Top surface wanted for the welded stand of a label feeder, six a year.

Datum: the centre of the front left leg, x to the right, y to the rear, in mm. The stand's legs are 50 mm square tubes at x 0 and 455, y 0, 406 and 812. Level 50 mm tubes join them along both sides and across at each pair, with their tops flush with the legs.

The feeder weighs about 30 kg and stands on four 25 mm round posts at x 65 and 390, y 113 and 748. Each post has an M6 thread, reached from below. Three leads of up to 4 mm, with their plugs, come down at (375,643).

The surface must also keep the frame square. It is painted with the stand, and hands touch its corners.

One sheet of S235, 505 x 862 mm, covers the frame to the outer faces of its tubes. Welded to all six legs, it braces the frame in its own plane, so the top needs no diagonals.

It is 6 mm thick. Each post brings only about 30 x 9.81 / 4 = 74 N, and the tubes divide the sheet into two bays of about 405 x 356 mm. The sheet also has to stay flat through welding.

Four 6.6 mm holes pass the M6 screws from below. They lie at least 39 mm from the nearest tube's inner face, so a key has room. A 30 mm hole lets the leads through with their plugs on. The corners have a 6 mm radius. That rounds them only in plan, and the laser leaves sharp edges that would cut hands and chafe the leads. So the edges of the outline and of all the holes are broken by 0.3 mm, above and below.

Laser cutting makes the outline and all five holes in one set-up. The edges are broken next, before welding, while both sides can be reached.

The part in build123d (millimetres):

```python
"""Stand deck. The front left leg's centre is at x 345, y 477; z = 0 is the sheet's underside."""

from functools import cache
from build123d import *

def grid(xs, ys, zs):
    return [(x, y, z) for x in xs for y in ys for z in zs]


UP = (0, 0, 1)
CLEAR = {3: 3.4, 4: 4.5, 5: 5.5, 6: 6.6, 8: 9, 10: 11, 12: 13.5}  # ISO 273 medium
STAND_XS = (345, 800)
STAND_YS = (477, 883, 1289)
STAND_TUBE = 50
STAND_DECK = 6
EDGE_BREAK = 0.3  # on all cut edges, for hands and leads; done before welding
PLINTH_POSTS = grid((410, 735), (590, 1225), [0])
FEEDER_WAY = (720, 1120)


def facing(point, way):
    return Plane(origin=point, z_dir=way).location


def pegs(points, way, d, length, mode=Mode.ADD):
    with Locations(*[facing(p, way) for p in points]):
        Cylinder(d / 2, length, align=(Align.CENTER, Align.CENTER, Align.MIN), mode=mode)


def drill(points, way, d, depth):
    pegs(points, way, d, depth, Mode.SUBTRACT)


def polygon(outline, plane=Plane.XY, radius=0):
    with BuildSketch(plane) as sketch:
        with BuildLine():
            Polyline(*outline, close=True)
        make_face()
        if radius:
            fillet(sketch.vertices(), radius)
    return sketch.sketch


def prism(outline, low, high, plane=Plane.XY, radius=0, mode=Mode.ADD):
    extrude(polygon(outline, plane.offset(low), radius), high - low, dir=plane.z_dir, mode=mode)


def rectangle(xs, ys):
    return [(xs[0], ys[0]), (xs[1], ys[0]), (xs[1], ys[1]), (xs[0], ys[1])]


@cache
def make_stand_deck():
    half = STAND_TUBE / 2
    with BuildPart() as p:
        prism(rectangle((STAND_XS[0] - half, STAND_XS[1] + half), (STAND_YS[0] - half, STAND_YS[2] + half)), 0, STAND_DECK, radius=6)
        drill(PLINTH_POSTS, UP, CLEAR[6], STAND_DECK)
        drill([(*FEEDER_WAY, 0)], UP, 30, STAND_DECK)
        chamfer(p.edges().group_by(Axis.Z)[0] + p.edges().group_by(Axis.Z)[-1], EDGE_BREAK)
    return p.part


result = make_stand_deck()
```
